A suction pool cleaner needs a disc that seals against floor and walls, so that suction holds the cleaner on. Datum: floor at Z 0, Z on the disc's axis; mm.
- It turns freely on a neck 115 across, from Z 9.5 to 17.5.
- It rests on a ring of radius 64.5 whose top is at Z 10.
- Above it, a flange 124 across has its underside at Z 17.5 and must keep the disc on.
- Its rim has to reach the floor, and follow the curve from floor to wall.
- The owner changes it without tools, over a foot pad 143 across.
- It ships flat in a carton 480 wide.
- No scratches on vinyl liners; chlorinated water, full sun.
- 50,000 a year.

The centre is held 10 mm above the floor while the rim must lie on it, so the disc has to bend by its own weight and the suction. I mould it flat, in TPU of Shore 65 A, with a sheet 2 mm thick. That softness also lets its 117 mm bore stretch by 22 percent over the pad, and spares the liner.

The smooth centre, out to a radius of 131 mm, does the bending. Beyond it 120 radial fins rise to 6.5 mm above the sheet. They stiffen the rim along the radius and leave it free to bend between them. The fin tips measure 420 mm across, 60 less than the carton.

A bare 2 mm edge would be a poor bearing, so a collar 6.5 mm high stands round the bore. It runs about 1 mm off the neck and ends 1 mm under the flange. Three 9 mm holes go through the smooth centre, on a radius of 88 mm.

In the injection mould the sprue enters under the collar, the thickest place.

The part in build123d (millimetres):

```python
"""Disc, as moulded flat. Z 0 here is its underside, which rests at Z 10 above the floor."""

from build123d import *

WALL = 2.5
DISC_R, DISC_SHEET_R, DISC_T = 210, 201, 2
DISC_HOLES, DISC_HOLE_D, DISC_HOLE_R, DISC_HOLE_TURN = 3, 9, 88, 3
FINS, FIN_START, FIN_FULL, FIN_H, FIN_ROOT, FIN_TOP = 120, 131, 168, 8.5, 2.1, 1.5
DISC_PLAY = 1
DISC_COLLAR_H = 6.5
NECK_R = 57.5
STANDING = (Align.CENTER, Align.CENTER, Align.MIN)
DISC_BORE_R = NECK_R + DISC_PLAY


def outline(points):
    """A face through these corners; a third number rounds that corner."""
    with BuildSketch() as sketch:
        with BuildLine():
            Polyline([p[:2] for p in points], close=True)
        make_face()
        for x, y, radius in (p for p in points if len(p) == 3):
            fillet(sketch.vertices().sort_by_distance((x, y, 0))[0], radius)
    face = sketch.face()
    return face if face.normal_at().Z > 0 else -face


def prism(points, plane=Plane.XZ, half=100):
    """An outline drawn out to both sides of its plane."""
    with BuildPart() as part:
        extrude(plane * outline(points), half, both=True)
    return part.part


def turned(points):
    """An outline of radii and heights, revolved about Z."""
    with BuildPart() as part:
        revolve(Plane.XZ * outline(points), Axis.Z)
    return part.part


def disc_dish():
    """What lies under the disc: its flat face, and the slant of its rim and fin ends."""
    return turned([(0, 0), (DISC_SHEET_R, 0), (DISC_R, FIN_H - 0.5), (2 * DISC_R, FIN_H - 0.5), (2 * DISC_R, -40), (0, -40)])


with BuildPart() as fin:
    with BuildSketch(Plane.XZ):
        with BuildLine():
            Polyline((FIN_FULL, FIN_H), (DISC_R, FIN_H), (DISC_R, 1), (FIN_START, 1), (FIN_START, DISC_T))
            TangentArc((FIN_FULL, FIN_H), (FIN_START, DISC_T), tangent=(-1, 0))
        make_face()
    extrude(amount=FIN_ROOT, both=True)
    add(prism([(-FIN_ROOT / 2, 0), (FIN_ROOT / 2, 0), (FIN_TOP / 2, FIN_H + 1), (-FIN_TOP / 2, FIN_H + 1)], Plane.YZ, 2 * DISC_R), mode=Mode.INTERSECT)
with BuildPart() as disc:
    collar = DISC_BORE_R + WALL
    add(turned([(DISC_BORE_R, 0), (DISC_R - 2, 0), (DISC_R - 2, DISC_T), (collar + 0.2, DISC_T, 1),
                (collar, DISC_COLLAR_H, 0.8), (DISC_BORE_R + 0.15, DISC_COLLAR_H, 0.8)]))
    with PolarLocations(0, FINS):
        add(fin.part)
    add(disc_dish(), mode=Mode.SUBTRACT)
    with PolarLocations(DISC_HOLE_R, DISC_HOLES, DISC_HOLE_TURN):
        Cone(DISC_HOLE_D / 2, DISC_HOLE_D / 2 + 0.1, DISC_T, align=STANDING, mode=Mode.SUBTRACT)

result = disc.part
```
